Two cores, end to end on a 14.96 mm shaft seat, carry the magnets of an eight-pole servo rotor and pass on 2.2 N m each at peak; 20,000 are needed a year. Each holds a row of eight glued arc magnets, 30 mm long, with an inner radius of 10.5 mm and gaps of 1 mm between them, and the two rows must stand 7.5° apart to cancel cogging. Two opposite keys, 3 mm wide with their tops 8.7 mm from the axis, run on from one core into the other.

The core leads the magnets' flux and has the same section throughout, so it is pressed from iron powder, sintered and reamed. The powder die forms ribs and keyways at no extra step.

It is 21 mm outside and 30 mm long. The 15 mm bore leaves 0.04 mm for retaining compound. Eight ribs, 0.8 mm wide and 0.4 mm high, space the magnets for gluing and stay well below their edges.

The 7.5° comes from the keyways. They are turned 3.75° off the middle of two opposite poles. Turn the second core end for end on the same keys, and its magnets stand 3.75° the other way. One die therefore makes both cores.

The keyways are 3.1 mm wide and reach 8.9 mm from the axis, clear of the keys, with about 1.5 mm of iron left outside their corners. Being opposite, they do not unbalance the rotor.

CAD program (OpenSCAD, mm):

```openscad
// Rotor core. Low ribs space the magnets

$fn = 96;

LEAD_IN = 0.5;
STACK_L = 60;
POLES = 8;
ROWS = 2;
SKEW = 7.5;
CORE_D = 21;
CORE_BORE = 15;
RIB_W = 0.8;
RIB_H = 0.4;
CORE_KEY_W = 3;
CORE_KEYWAY_TOP = 8.9;
CORE_KEY_PLAY = 0.1;
CORE_L = STACK_L / ROWS;

eps = 0.01;


module rounded_rectangle(size, r) {
    offset(r = r)
        square([size[0] - 2 * r, size[1] - 2 * r], center = true);
}


module core_outline() {
    circle(d = CORE_D);
    for (i = [0 : POLES - 1])
        rotate(90 + (i + 0.5) * 360 / POLES)
            translate([CORE_D / 2, 0])
                rounded_rectangle([2 * RIB_H, RIB_W], 0.25);
}


// Half the skew off the middle of two opposite poles, so that the second core, turned over, gives the whole of it.
module core_keyways() {
    rotate(-SKEW / 2)
        rounded_rectangle([CORE_KEY_W + CORE_KEY_PLAY, 2 * CORE_KEYWAY_TOP], 0.2);
}


// Bore with a lead-in chamfer at both ends
module core_bore() {
    r = CORE_BORE / 2;
    rotate_extrude()
        polygon([
            [0, -eps],
            [r + LEAD_IN + eps, -eps],
            [r, LEAD_IN],
            [r, CORE_L - LEAD_IN],
            [r + LEAD_IN + eps, CORE_L + eps],
            [0, CORE_L + eps]
        ]);
}


difference() {
    linear_extrude(height = CORE_L)
        core_outline();
    core_bore();
    translate([0, 0, -eps])
        linear_extrude(height = CORE_L + 2 * eps)
            core_keyways();
}
```
